Main housing of a 40 mm slide carburettor for light aircraft; 200 a year. Datum: throat axis (Y, air toward −Y) crosses spray tube axis (X); Z up; mm. It carries:
- engine joint: y −43, 54 bore, four M6 on a 65 square
- cover joint: y 7.5, M4 at x −68.5 and 51.5, z ±25.5, and x −11.3, z ±33.8
- slide, 47.8 high, sweeping x −63 to 28.5, on a 1 mm glide at y −7.9 with a 3.1 locating hole at x 23.4
- spray tube, end faces x −73 and 56: 7.97, then 8.97 from x 32.5, 9.95 from 41.8; O-rings at 30.3, 39.6, 52
- rod guide, 10.03, z −16; stop pin, 2.5, z 14, 113 N
- M14 x 1.5 fuel ports, x 33, y −19.5, seats z ±36.5
- feed seal, 6.4, x 35.5
- idle needle, M5 x 0.5, on y −10.5, z −8; jet, 4.02, mouth x 40.5

Petrol 0.41 bar; suction 0.65 bar.

Bores enter this housing from every side and must agree with each other, so at 200 a year it is milled from 6061-T6 billet on all six sides and anodised.

The slide's cavity, 92 x 48 mm and 15.4 mm deep, is open toward the cover, so floor and walls are cut from one side. A 3 mm peg left standing on the floor locates the glide. The rod-end wall is 10 mm thick and holds guide and stop pin.

The fuel end is a 27 mm block. Its bore steps from 10 to 9 to 8.05 mm with 30 degree lead-ins, so each O-ring enters its own bore without crossing a port. One 10 mm gallery joins both fuel ports, and a cross drilling takes fuel to the tube.

Behind the slide the throat opens from 40 to 54 mm over 31 mm. A 60 mm neck round it ends in an 8 mm flange, tapped right through.

The part in CadQuery (millimetres):

```python
"""Body."""

import math
import cadquery as cq

ROD_END_X, FUEL_END_X = -73, 56
HOUSING_H, HOUSING_R = 60, 3
FRONT_Y, JOINT_Y = -14.5, 7.5  # engine side, cover side
LUG_X, LUG_Z, LUG_R, LUG_BLEND = -11.3, 33.8, 5.7, 9  # bosses of the middle cover screws
CORNER_INSET = 4.5
COVER_SCREWS = [(x, s * z) for x, z in ((ROD_END_X + CORNER_INSET, HOUSING_H / 2 - CORNER_INSET), (LUG_X, LUG_Z), (FUEL_END_X - CORNER_INSET, HOUSING_H / 2 - CORNER_INSET)) for s in (1, -1)]
COVER_TAP, COVER_DRILL = 10, 12.5  # depths of the M4 holes
THROAT_D = 40
CAVITY_X0, CAVITY_X1, CAVITY_H, CAVITY_R, FLOOR_Y = -63, 29, 48, 4.5, -7.9
RACK_HOLE, RACK_HOLE_D, RACK_HOLE_DEPTH = (-69.5, 5), 1.6, 3  # the anodiser's contact
NECK_D = 60
BOSS_X0, BOSS_X1, BOSS_H, BOSS_R, BOSS_BLEND = 22, 45, 74, 2.5, 4.2
BOSS_REAR_Y, BOSS_FRONT_Y = -6, -29.5
RAMP_X, RAMP_BLEND = 16, 9
FLANGE_W, FLANGE_R, FLANGE_T, FLANGE_Y = 80, 5, 8, -43
BOLT_SQUARE = 65  # four-bolt carburettor flange, 2 9/16 inch
FLANGE_BOLTS = [(sx * BOLT_SQUARE / 2, sz * BOLT_SQUARE / 2) for sx in (-1, 1) for sz in (1, -1)]
FLANGE_TAP = 11.5
FLANGE_DRILL = 13
OUTLET_D, DIFFUSER_Y = 54, -12
PORT_X, PORT_Y = 33, -19.5
PORT_D, PORT_PITCH, PORT_TAP, PORT_DRILL = 14, 1.5, 14, 16.5  # M14 x 1.5 port to DIN 3852
SPOT_FACE_D, SPOT_FACE_DEPTH, PORT_LEAD_IN = 23, 0.5, 0.2  # the copper ring's seat, cut square to the thread
PORT_SEAT_Z = BOSS_H / 2 - SPOT_FACE_DEPTH
GALLERY_D = 10
FEED_X, FEED_D = 35.5, 3.5  # gallery to spray tube
SADDLE_BACK_Y = -8.5
SADDLE_ROOM = 6.5
RING_FITTED = 1.2
IDLE_X, IDLE_Z, IDLE_WAY_D = 43.2, -6, 4  # the idle way grazes the tube's bore and runs on to the needle
WAY_PLUG_D, FEED_PLUG_D = 4.2, 6.8  # pressed plugs close the two drillings, and the cover's land keeps them in
WAY_SEAT_DEPTH = 2.5
NEEDLE_Y, NEEDLE_Z = -10.5, -8
NEEDLE_D, NEEDLE_PITCH, NEEDLE_TAP = 5, 0.5, 6.5
JET_X = 40.5
JET_D = 4
JET_L = 8
JET_FREE = 4
NEEDLE_CORE, NEEDLE_GLAND = (NEEDLE_D - NEEDLE_PITCH, 7.3), (4.2, FUEL_END_X - JET_X + JET_FREE)  # diameter, depth
JET_SEAT, IDLE_OUTLET = (JET_D, FUEL_END_X - JET_X + JET_L), (3.5, 39.5)  # diameter, depth
SEAL_LEAD_IN = 30  # degrees, wherever an O-ring enters a bore
LEAD_IN = 0.5
PEG_X = 23.4
PEG_D = 3
PEG_H = 3.5
ROD_Z = -16
GUIDE_D = 10
GUIDE_SEAT_L = CAVITY_X0 - ROD_END_X
STEADY_BORE_D = 8.1  # at the rod end: reamed from its own side, so its play takes up 0.05 of offset
INNER_BORE_D = 8.05
FEED_BORE_D = 9
IDLE_BORE_D = 10
TUBE_SEALS = [(INNER_BORE_D, 30.3), (FEED_BORE_D, 39.6), (IDLE_BORE_D, 52)]  # bore, place
STEP_PAST_SEAL = 1.8
DRAG_SEAT_D, DRAG_SEAT_DEPTH, DRAG_LEAD_IN = 11.6, 0.3, 0.2  # the drag ring's groove, cut square to the bore
STOP_PIN_Z = 14
STOP_PIN_IN = 6
STOP_PIN_SEAT_D, STOP_PIN_PILOT = 2.48, (2.3, 7.5)  # an undersize dowel reamer, as the body is aluminium; drilled before it
CORE = {4: 3.3, 5: 4.2, 6: 5}  # tap drills
X, Y, Z = cq.Vector(1, 0, 0), cq.Vector(0, 1, 0), cq.Vector(0, 0, 1)


def across(y):
    """The workplane square to the throat at y. Sketches on it are in (x, z), and extrude toward the engine."""
    return cq.Workplane("XZ", origin=(0, y, 0))


def drill(at, way, *steps, lead_in=0):
    """The cutter of a stepped hole; steps are (diameter, depth)."""
    corners, top = [(0, 0), (steps[0][0] / 2 + lead_in, 0)] if lead_in else [(0, 0)], lead_in
    for d, depth in steps:
        corners, top = [*corners, (d / 2, top), (d / 2, depth)], depth
    return turned(at, way, [*corners, (0, top)])


def seal_bore(at, way, mouth_d, *steps):
    """The cutter of a stepped bore whose every step leads an O-ring in on a cone; steps are (diameter, depth)."""
    corners, wider, top = [(0, 0), (mouth_d / 2, 0)], mouth_d, 0
    for d, depth in steps:
        corners += [(d / 2, top + (wider - d) / 2 / math.tan(math.radians(SEAL_LEAD_IN))), (d / 2, depth)]
        wider, top = d, depth
    return turned(at, way, [*corners, (0, top)])


def turned(at, way, points):
    """A turned piece along one of the main axes, from the (radius, depth) corners of its half section."""
    radial = cq.Vector(way.y, way.z, way.x)
    plane = cq.Plane(at, radial, radial.cross(way))
    return cq.Workplane(plane).polyline(points).close().revolve(360, (0, 0, 0), (0, 1, 0))


def housing():
    side = HOUSING_H / 2
    # where the blends leave the side and where they meet the lug
    reach, rise = LUG_R + LUG_BLEND, side + LUG_BLEND - LUG_Z
    run = math.sqrt(reach**2 - rise**2)
    touch_x, touch_z = run * LUG_R / reach, LUG_Z + rise * LUG_R / reach
    return (
        across(JOINT_Y)
        .moveTo(FUEL_END_X, 0)
        .lineTo(FUEL_END_X, side - HOUSING_R)
        .tangentArcPoint((FUEL_END_X - HOUSING_R, side), relative=False)
        .lineTo(LUG_X + run, side)
        .tangentArcPoint((LUG_X + touch_x, touch_z), relative=False)
        .tangentArcPoint((LUG_X - touch_x, touch_z), relative=False)
        .tangentArcPoint((LUG_X - run, side), relative=False)
        .lineTo(ROD_END_X + HOUSING_R, side)
        .tangentArcPoint((ROD_END_X, side - HOUSING_R), relative=False)
        .lineTo(ROD_END_X, 0)
        .mirrorX()
        .extrude(JOINT_Y - FRONT_Y)
    )


def pad():
    """The fuel boss where it rises from the housing."""
    low, high = HOUSING_H / 2, BOSS_H / 2
    top = [(FUEL_END_X - HOUSING_R, low), (BOSS_X1, low), (BOSS_X1, high), (BOSS_X0 - 1, high), (RAMP_X, low), (0, low)]

    def foot(x):
        return lambda e: abs(e.Center().x - x) < 0.01 and abs(abs(e.Center().z) - low) < 0.01

    return (
        across(BOSS_REAR_Y)
        .polyline([*top, *[(x, -z) for x, z in reversed(top)]])
        .close()
        .extrude(BOSS_REAR_Y - FRONT_Y)
        .edges("|Y").filter(foot(BOSS_X1)).fillet(BOSS_BLEND)
        .edges("|Y").filter(foot(RAMP_X)).fillet(RAMP_BLEND)
        .edges("|Y").edges(">Z or <Z").fillet(BOSS_R)
    )


def neck():
    """Round the throat, sweeping up into the fuel boss."""
    r, high = NECK_D / 2, BOSS_H / 2
    return (
        across(FRONT_Y)
        .moveTo(-r, 0)
        .threePointArc((-r * math.sqrt(0.5), r * math.sqrt(0.5)), (0, r))
        .tangentArcPoint((BOSS_X0, high), relative=False)
        .lineTo(BOSS_X1, high)
        .lineTo(BOSS_X1, 0)
        .mirrorX()
        .extrude(FRONT_Y - FLANGE_Y - FLANGE_T)
        .edges("|Y").edges(">Z or <Z").fillet(BOSS_R)
    )


def flange(y, thickness):
    return across(y).rect(FLANGE_W, FLANGE_W).extrude(thickness).edges("|Y").fillet(FLANGE_R)


def cavity():
    return (
        across(JOINT_Y)
        .center((CAVITY_X0 + CAVITY_X1) / 2, 0)
        .rect(CAVITY_X1 - CAVITY_X0, CAVITY_H)
        .extrude(JOINT_Y - FLOOR_Y)
        .edges("|Y").fillet(CAVITY_R)
    )


VALVE_MOUTH_D = IDLE_BORE_D + 0.8
VALVE_BORES = [(IDLE_BORE_D, FUEL_END_X - TUBE_SEALS[1][1] - STEP_PAST_SEAL), (FEED_BORE_D, FUEL_END_X - TUBE_SEALS[0][1] - STEP_PAST_SEAL), (INNER_BORE_D, FUEL_END_X - CAVITY_X1)]
FEED_WAY = [(FEED_PLUG_D, WAY_SEAT_DEPTH), (SADDLE_ROOM, JOINT_Y - SADDLE_BACK_Y + RING_FITTED), (FEED_D, JOINT_Y - PORT_Y)]  # diameter, depth
IDLE_WAY = [(WAY_PLUG_D, WAY_SEAT_DEPTH), (IDLE_WAY_D, JOINT_Y - NEEDLE_Y)]

body = housing().union(pad()).union(neck())
# the boss is cut back to the flange's edge
cut_back = BOSS_FRONT_Y - FLANGE_Y
body = body.cut(across(BOSS_FRONT_Y).circle(FLANGE_W).extrude(cut_back).cut(flange(BOSS_FRONT_Y, cut_back)))
body = body.union(flange(FLANGE_Y + FLANGE_T, FLANGE_T))

# slide cavity, throat and diffuser
body = body.cut(cavity())
peg = across(FLOOR_Y).center(PEG_X, 0).circle(PEG_D / 2).extrude(-PEG_H).faces(">Y").chamfer(LEAD_IN)
body = body.union(peg)
body = body.cut(drill((0, FLOOR_Y, 0), -Y, (THROAT_D, FLOOR_Y - DIFFUSER_Y)))
body = body.cut(cq.Workplane(obj=cq.Solid.makeCone(THROAT_D / 2, OUTLET_D / 2, DIFFUSER_Y - FLANGE_Y, cq.Vector(0, DIFFUSER_Y, 0), -Y)))
for x, z in COVER_SCREWS:
    body = body.cut(drill((x, JOINT_Y, z), -Y, (4, COVER_TAP), (CORE[4], COVER_DRILL)))
for x, z in FLANGE_BOLTS:
    body = body.cut(drill((x, FLANGE_Y, z), Y, (6, FLANGE_TAP), (CORE[6], FLANGE_DRILL)))
body = body.cut(drill((RACK_HOLE[0], FRONT_Y, RACK_HOLE[1]), Y, (RACK_HOLE_D, RACK_HOLE_DEPTH)))

# end walls: spray tube, rod guide, stop pin
body = body.cut(drill((ROD_END_X, 0, 0), X, (DRAG_SEAT_D, DRAG_SEAT_DEPTH)))
body = body.cut(drill((ROD_END_X + DRAG_SEAT_DEPTH, 0, 0), X, (STEADY_BORE_D, CAVITY_X0 - ROD_END_X), lead_in=DRAG_LEAD_IN))
body = body.cut(seal_bore((FUEL_END_X, 0, 0), -X, VALVE_MOUTH_D, *VALVE_BORES))
body = body.cut(drill((ROD_END_X, 0, ROD_Z), X, (GUIDE_D, GUIDE_SEAT_L + 1), lead_in=LEAD_IN))
body = body.cut(drill((ROD_END_X, 0, STOP_PIN_Z), X, (STOP_PIN_SEAT_D, STOP_PIN_IN), STOP_PIN_PILOT))

# fuel gallery with a port at each end
for side in (1, -1):
    inward = Z * -side
    body = body.cut(drill((PORT_X, PORT_Y, side * BOSS_H / 2), inward, (SPOT_FACE_D, SPOT_FACE_DEPTH)))
    body = body.cut(drill((PORT_X, PORT_Y, side * PORT_SEAT_Z), inward, (PORT_D, PORT_TAP), (PORT_D - PORT_PITCH, PORT_DRILL), (GALLERY_D, PORT_SEAT_Z), lead_in=PORT_LEAD_IN))

# gallery to spray tube; spray tube to idle needle; needle, jet and outlet into the throat
body = body.cut(drill((FEED_X, JOINT_Y, 0), -Y, *FEED_WAY))
body = body.cut(drill((IDLE_X, JOINT_Y, IDLE_Z), -Y, *IDLE_WAY))
body = body.cut(drill((FUEL_END_X, NEEDLE_Y, NEEDLE_Z), -X, (NEEDLE_D, NEEDLE_TAP), JET_SEAT, IDLE_OUTLET))
body = body.cut(seal_bore((FUEL_END_X, NEEDLE_Y, NEEDLE_Z), -X, NEEDLE_D, NEEDLE_CORE, NEEDLE_GLAND))

result = body
```
